The gear turns the hinge of a robot's cargo lid and passes its torque on through a slip clutch.

- Datum: the face of the hinge bracket; distances run outward along the hinge shaft.
- Driving pinion: 18 teeth, module 1, 20° pressure angle, teeth from 2 to 10 mm, 32 mm below the hinge axis.
- Clutch: a waved tolerance ring for a 20 mm hub and a 22 mm bore, 14 mm long, from 2.75 to 16.75 mm. It slips at 15 N m, and this gear is its outer seat.
- The bush's flange stands 1 mm out of the bracket; a cover's side wall starts at 19 mm.
- The cover's inner walls stand 25 mm from the axis toward the robot's front and 34 mm toward its rear.
- Duty: 80° swings at 23°/s, some tens a day, 8.5 N m rated.
- Damp air under the cover, lightly greased. 50 a year.

A centre distance of 32 mm with 18 teeth of module 1 calls for 46 teeth. The gear is then 48 mm across, and its 24 mm radius clears the cover's front wall by 1 mm.

When the clutch slips, the teeth carry 15 / 0.023 = 650 N. With 8 mm of width the root sees 650 / (8 × 1 × 0.40) = about 200 MPa. The lid moves seldom, so pre-tempered 42CrMo4 bar is enough. It is turned, bored and hobbed, then blackened, and needs no hardening that would distort the clutch's bore.

The ring is 14 mm long but the teeth only 8 mm wide. A plain boss of 28 mm carries the bore on to 15.5 mm, so that the ring is backed over its whole length with 0.75 mm to spare at each end. The boss's wall is 3 mm. It ends 1.5 mm short of the cover's side wall. A 0.5 mm chamfer at one end of the bore leads the gear over the springy ring.

CAD program (CadQuery, mm):

```python
"""Lid gear. Its toothed end lies on z = 0, 2 mm out from the bracket's face, and z runs outward along the hinge shaft."""

import math
import cadquery as cq

LID_MODULE, BACKLASH, GEAR_W = 1, 0.08, 8
LID_TEETH = 46
CLUTCH_D = 20


def sin(degrees):
    return math.sin(math.radians(degrees))


def cos(degrees):
    return math.cos(math.radians(degrees))


def involute_teeth(teeth, module):
    """A spur gear's outline with a tooth on +x."""
    pitch = module * teeth / 2
    base, root, tip = pitch * cos(20), pitch - 1.25 * module, pitch + module
    roll = lambda r: math.degrees(math.tan(a := math.acos(min(base / r, 1))) - a)
    half = lambda r: 90 / teeth - math.degrees(BACKLASH / 2 / pitch) + roll(pitch) - roll(r)
    spot = lambda r, angle: (r * cos(angle), r * sin(angle))
    outline = cq.Workplane("XY").moveTo(*spot(tip, -half(tip)))
    for k in range(teeth):
        middle = 360 * k / teeth
        following = 360 * (k + 1) / teeth
        outline = (
            outline.lineTo(*spot(tip, middle + half(tip)))
            .threePointArc(spot(pitch, middle + half(pitch)), spot(root, middle + half(root)))
            .lineTo(*spot(root, following - half(root)))
            .threePointArc(spot(pitch, following - half(pitch)), spot(tip, following - half(tip)))
        )
    return outline.close()


gear = involute_teeth(LID_TEETH, LID_MODULE).extrude(GEAR_W)
gear = gear.union(cq.Workplane("XY").circle(28 / 2).extrude(15.5))
gear = gear.faces("<Z").workplane().cskHole(CLUTCH_D + 2, CLUTCH_D + 3, 90)

result = gear
```
